- Job: carry motion sideways through a robot's wrist, from a mitre gear at one end to a spur gear at the other.
- Datum: the point where the mitre pair's axes cross.
- Mitre gear: 20 teeth, module 2.5, bore 18 mm with a 6 mm keyway, from 19 to 38 mm.
- Bearing: one double-row unit, 30 × 62 × 23.8, from 70 mm. There is no room for a second.
- Spur gear: 60 teeth, module 2, bore 24 mm with an 8 mm keyway, from 94 to 128 mm.
- The housing's passage between mitre gear and bearing is 56 mm wide.
- Torque: 40 N m at peak, reversing; up to 2,565 rpm, in grease.
- Each wrist has two, so 3,000 a year.

Both gears hang out from a single bearing, so stiffness and bending decide the shape. I turn the shaft from 42CrMo4 bar, mill two key seats and grind the three fitted diameters.

The steps run 18, 36, 30 and 24 mm over a length of 109 mm. Between mitre gear and bearing the shaft swells to 36 mm. That stiffens the longer overhang, and its ends are the shoulders for gear and inner ring.

The weakest place is the 18 mm seat at its shoulder. The mitre tooth force is about 40 / 0.021 = 1.9 kN on a 17 mm lever, which gives 56 MPa of bending, and the torque adds 35 MPa of shear. This leaves room for the keyway's notch. The gear seats are 0.03 mm oversize, so the gears are shrunk on and the keys only secure them.

The part in build123d (millimetres):

```python
"""Cross shaft."""

from collections import namedtuple
from math import acos, cos, degrees, pi, radians, sin, tan
from build123d import *

Groove = namedtuple("Groove", "at inner outer high")  # a ring between two radii, from z = 0 of a place
Round = namedtuple("Round", "outer inner", defaults=((),))  # steps of (diameter, from, to)
Key = namedtuple("Key", "wide high long seat hub")


def frame(origin=(0, 0, 0), z=(0, 0, 1), x=(1, 0, 0)):
    return Plane(origin, x_dir=x, z_dir=z).location


def up(z):
    return Pos(0, 0, z)


def polar(r, angle):
    return (r * cos(radians(angle)), r * sin(radians(angle)))


def rect(x0, y0, x1, y1, r=0):
    return [(x0, y0, r), (x1, y0, r), (x1, y1, r), (x0, y1, r)]


PITCH = {3: 0.5, 4: 0.7, 5: 0.8, 6: 1, 8: 1.25, 10: 1.5, 12: 1.75, 16: 2, 20: 2.5}
CLEAR = {3: 3.4, 4: 4.5, 5: 5.5, 6: 6.6, 8: 9, 10: 11, 12: 13.5, 16: 17.5, 20: 24}
HEAD = {3: 5.5, 4: 7, 5: 8.5, 6: 10, 8: 13, 10: 16, 12: 18, 16: 24, 20: 30}  # ISO 4762
KEY6 = Key(6, 6, 16, 3.5, 2.8)
KEY8 = Key(8, 5, 18, 3.1, 2.1)
CLINCH = {4: (5.4, 7.9, 2), 6: (8.7, 11, 4)}  # self-clinching nuts: shank, body, height
LEAD_IN = 0.5  # chamfer on turned ends and bores
PRESS = 0.03  # a gear is shrunk on by this much: the fit carries its peak torque twice over, and the key secures it
SNUG = 0.012  # k5 and N7 bearing seats
SPLINE_PLAY, RUN_OUT = 0.07, 12  # off each tooth of a spline, and the neck into which its hob runs


def neck(spline):
    return Groove(up(spline.start - RUN_OUT), spline.teeth / 2 - 1.4, spline.teeth / 2 + 2, RUN_OUT)


CROSS_SHAFT, CROSS_KEYS = Round([(18 + PRESS, 19, 38), (36, 38, 70), (30 + SNUG, 70, 94), (24 + PRESS, 94, 128)]), [(KEY6, 28.5), (KEY8, 112)]
SIDE = Plane.XZ.location
CUT = Mode.SUBTRACT


def corners_of(points):
    """For each corner (x, y, radius) of a closed outline: where its arc begins, its middle, and where it ends."""
    arcs = []
    for before, here, after in zip([points[-1], *points[:-1]], points, [*points[1:], points[0]]):
        at, r = Vector(*here[:2]), here[2] if len(here) > 2 else 0
        a, b = (Vector(*before[:2]) - at).normalized(), (Vector(*after[:2]) - at).normalized()
        half = radians(a.get_angle(b)) / 2
        arcs.append((at + a * (r / tan(half)), at + (a + b).normalized() * (r / sin(half) - r), at + b * (r / tan(half))) if r else (at, at, at))
    return arcs


def outline(points):
    arcs, edges = corners_of(points), []
    for (a, middle, b), following in zip(arcs, arcs[1:] + arcs[:1]):
        if (a - b).length > 1e-6:
            edges.append(Edge.make_three_point_arc(a, middle, b))
        if (b - following[0]).length > 1e-6:
            edges.append(Edge.make_line(b, following[0]))
    return Face(Wire(edges))


def spun(profile):
    return Solid.revolve(outline(profile).moved(SIDE), 360, Axis.Z)


def turned(profile, at=Location(), mode=Mode.ADD):
    """Revolves a profile of (radius, z, corner radius) about the z of a place."""
    revolve(outline(profile).moved(at * SIDE), Axis.Z.located(at), mode=mode)


def disc(r, z0, z1, at=Location(), mode=Mode.ADD, hole=0, edge=0):
    turned([(hole, z0), (r, z0), (r, z1, edge), (hole, z1)], at, mode)


def pad(points, z0, z1, at=Location(), mode=Mode.ADD, edge=(0, 0), taper=0):
    """Extrudes an outline from z0 to z1 of a place, with its edges rounded at either end."""
    with BuildPart(mode=Mode.PRIVATE) as block:
        extrude(outline(points).moved(up(z0)), abs(z1 - z0), dir=(0, 0, 1 if z1 > z0 else -1), taper=taper)
        for z, r in zip((z0, z1), edge):
            if r:
                fillet(block.edges().filter_by_position(Axis.Z, z - 0.01, z + 0.01), r)
    add(block.part.moved(at), mode=mode)


def drilled_depth(holes):
    return holes.passage or holes.depth + 3 * PITCH[holes.d] * (holes.kind == "tap")


def drill_size(holes):
    if holes.kind in ("clear", "clinch"):
        return CLEAR[holes.d] if holes.kind == "clear" else CLINCH[holes.d][0]
    return {8: 6.8, 12: 10.2}.get(holes.d, holes.d - PITCH[holes.d]) if "tap" in holes.kind else holes.d - (0.2 if holes.d < 13 else 0.5)


def drill(table):
    """Cuts every row of holes of a piece."""
    for holes in table.values():
        r, core, deep = (drill_size(holes) if holes.kind in ("clear", "clinch") else holes.d) / 2, drill_size(holes) / 2, drilled_depth(holes)
        mouth = [(HEAD[holes.d] / 2 + 0.5, 0.5), (HEAD[holes.d] / 2 + 0.5, -holes.sunk), (r, -holes.sunk)] if holes.sunk else [(r, 0.5)]
        floor = [(r, -holes.depth), (core, -holes.depth), (core, -deep), (0, -deep - 0.6 * core)] if deep > holes.depth else [(r, -deep - 0.5), (0, -deep - 0.5)]
        tool = spun([(0, 0.5), *mouth, *floor])
        add([tool.moved(holes.at * Pos(*spot)) for spot in holes.spots], mode=CUT)


def groove(*grooves):
    for ring in grooves:
        disc(ring.outer, 0, ring.high, ring.at, CUT, hole=ring.inner)


def stepped(steps, inside=False):
    """The (radius, z) line of turned steps, with a lead-in on each edge that stands out."""
    way, line = -1 if inside else 1, []
    for k, (d, z0, z1) in enumerate(steps):
        rises = [way * (d - steps[n][0]) / 2 if 0 <= n < len(steps) else 9 for n in (k - 1, k + 1)]
        line += [(d / 2 - way * LEAD_IN, z0), (d / 2, z0 + LEAD_IN)] if rises[0] > 0.8 else [(d / 2, z0)]
        line += [(d / 2, z1 - LEAD_IN), (d / 2 - way * LEAD_IN, z1)] if rises[1] > 0.8 else [(d / 2, z1)]
    return line


def lathe(shape):
    inner = stepped(shape.inner, True) if shape.inner else [(0, shape.outer[0][1]), (0, shape.outer[-1][2])]
    turned(stepped(shape.outer) + inner[::-1])


def radius_at(shape, z):
    return next(d / 2 for d, z0, z1 in shape.outer if z0 <= z <= z1)


def key_at(shape, key, z):
    return frame((radius_at(shape, z) - key.seat, 0, z), (1, 0, 0), (0, 0, 1))


def key_outline(key):
    return rect(-key.long / 2, -key.wide / 2, key.long / 2, key.wide / 2, key.wide / 2)


def key_seats(shape, keys):
    for key, z in keys:
        pad(key_outline(key), 0, key.high, key_at(shape, key, z), CUT)


def half_tooth(module, teeth, backlash, r):
    """Half the angle that an involute tooth takes at a radius."""
    pitch = module * teeth / 2
    involute = lambda r: tan(angle := acos(min(1, pitch * cos(radians(20)) / r))) - angle
    return degrees((pi * module / 2 - backlash) / (2 * pitch) + involute(pitch) - involute(r))


def spline_section(teeth, play):
    """A shaft's section, or with a negative play a hub's, whose teeth end 0.25 off the shaft's roots."""
    side = [(r, half_tooth(1, teeth, play, r)) for r in (teeth / 2 + step for step in (-1.25 if play > 0 else -1, -0.45, 0.4, 1.25))]
    return [polar(r, 360 * k / teeth + way * w) for k in range(teeth) for way in (-1, 1) for r, w in side[::-way]]


def shaft_spline(spline):
    groove(neck(spline))
    with BuildSketch(Plane.XY.offset(spline.start), mode=Mode.PRIVATE) as gaps:
        Circle(spline.teeth / 2 + 2)
        add(outline(spline_section(spline.teeth, SPLINE_PLAY)), mode=CUT)
    extrude(gaps.sketch, spline.end - spline.start, mode=CUT)


def hub_spline(spline):
    pad(spline_section(spline.teeth, -SPLINE_PLAY), spline.start, spline.end, mode=CUT)


shape = CROSS_SHAFT
holes = None
keys = CROSS_KEYS
grooves = ()
spline = None
socket = None

with BuildPart() as piece:
    lathe(shape)
    groove(*grooves)
    drill(holes or {})
    key_seats(shape, keys)
    if spline:
        shaft_spline(spline)
    if socket:
        hub_spline(socket)

result = piece.part
```
